When a multicopter lands, its legs are pushed up into their sockets. A stop on each leg should take that push, so that the socket's own clamp doesn't slip.

- The leg is a plain aluminium tube, 22 mm outside and 1 mm thick. It has no hole where the stop sits, and none may be drilled.
- The stop bears upward on the end of a nylon socket, a ring 28 mm outside and 22.25 mm inside, square to the leg.
- The push is up to 130 N along the leg in a hard landing.
- Its place is set at assembly with a hand key, and it must be possible to move it later.
- There is free space around the leg and below.
- It lives outdoors, close to grass and dust.
- Make six a year.

With no hole allowed, the collar has to hold by friction. It is a slit ring with one M3 pinch screw and a captive lock nut, so a single key sets it.

Tightened to 0.15 N m above the nut's running torque, the screw pulls about 0.15 / (0.2 x 0.003) = 250 N. Round the tube this gives roughly 2π x 250 x 0.2 = 310 N of grip, against 130 N of push. Friction varies and nylon creeps, so the grip is to be tested.

The collar is 28 mm outside, the same as the socket's end, so it bears nearly all round. Its bore is 22.25 mm, with a lead-in at both mouths. It is 23 mm long, and the 2 mm slit runs its full length so that it closes evenly. Nylon doesn't score the tube. PA12 powder printing makes the lugs and nut pocket in one go, which suits six a year.

CAD program (build123d, mm):

```python
"""Leg collar. Bears under the socket and takes the landing's push off its clamp."""

from build123d import *

M3_CLEAR = 3.4
HEAD_ROOM = 6.2
NUT_T = 2.4
NUT_ROOM = 5.5
LUG_HALF, LUG_W, LUG_EDGE, SLIT = 6, 10, 4.5, 2
SLIP, LEAD_IN = 0.25, 0.5  # play of a tube in its clamp, and the chamfer at the mouth
LEG_D = 22
SOCKET_D = 28
COLLAR_L = 23
UP = (Align.CENTER, Align.CENTER, Align.MIN)
DOWN = (Align.CENTER, Align.CENTER, Align.MAX)
FLIP = Rot(180, 0, 0)


def frame_at(origin, x_dir, z_dir):
    return Plane(origin, x_dir, z_dir).location


COLLAR_CLAMP = frame_at((0, 0, COLLAR_L / 2), (0, -1, 0), (0, 0, -1))


def screw_seat(clamp, d):
    """Where the head of a clamp's M3 screw bears."""
    return clamp * Pos(d / 2 + LUG_EDGE, LUG_HALF, 0) * Rot(-90, 0, 0)


def nut_seat(seat):
    """The floor of the pocket for a clamp's lock nut."""
    return seat * Pos(0, 0, NUT_T - 2 * LUG_HALF) * FLIP


def head_room(seat):
    with Locations(seat):
        Cylinder(HEAD_ROOM / 2, 12, align=UP, mode=Mode.SUBTRACT)
        Cylinder(M3_CLEAR / 2, 2 * LUG_HALF, align=DOWN, mode=Mode.SUBTRACT)


def nut_room(seat):
    with BuildSketch(Plane(nut_seat(seat)), mode=Mode.PRIVATE) as pocket:
        RegularPolygon(NUT_ROOM / 2, 6, major_radius=False)
    extrude(pocket.sketch, 14, mode=Mode.SUBTRACT)


def pinch(clamp, d, slit=LUG_W):
    """Two lugs on a sleeve round a tube of d, with the slit between them and room for screw and nut."""
    with Locations(clamp * Pos(d / 2 + LUG_EDGE + 0.25, 0, 0)):
        Box(2 * LUG_EDGE - 0.5, 2 * LUG_HALF, LUG_W)
    with Locations(clamp * Pos(d / 2 + LUG_EDGE - 0.5, 0, 0)):
        Box(2 * LUG_EDGE + 3, SLIT, slit, mode=Mode.SUBTRACT)
    head_room(screw_seat(clamp, d))
    nut_room(screw_seat(clamp, d))


def bore(mouth, d, depth, through=False):
    """A tube's seat, down from its mouth, with a lead-in."""
    r = (d + SLIP) / 2
    with Locations(mouth):
        Cylinder(r, depth, align=DOWN, mode=Mode.SUBTRACT)
    for end in [mouth, mouth * Pos(0, 0, -depth) * FLIP][:1 + through]:
        with Locations(end):
            Cone(r, r + LEAD_IN, LEAD_IN, align=DOWN, mode=Mode.SUBTRACT)


with BuildPart() as collar:
    Cylinder(SOCKET_D / 2, COLLAR_L, align=UP)
    chamfer(collar.edges().filter_by(GeomType.CIRCLE), 0.8)
    bore(Pos(0, 0, COLLAR_L), LEG_D, COLLAR_L, through=True)
    pinch(COLLAR_CLAMP, LEG_D, COLLAR_L)

result = collar.part
```
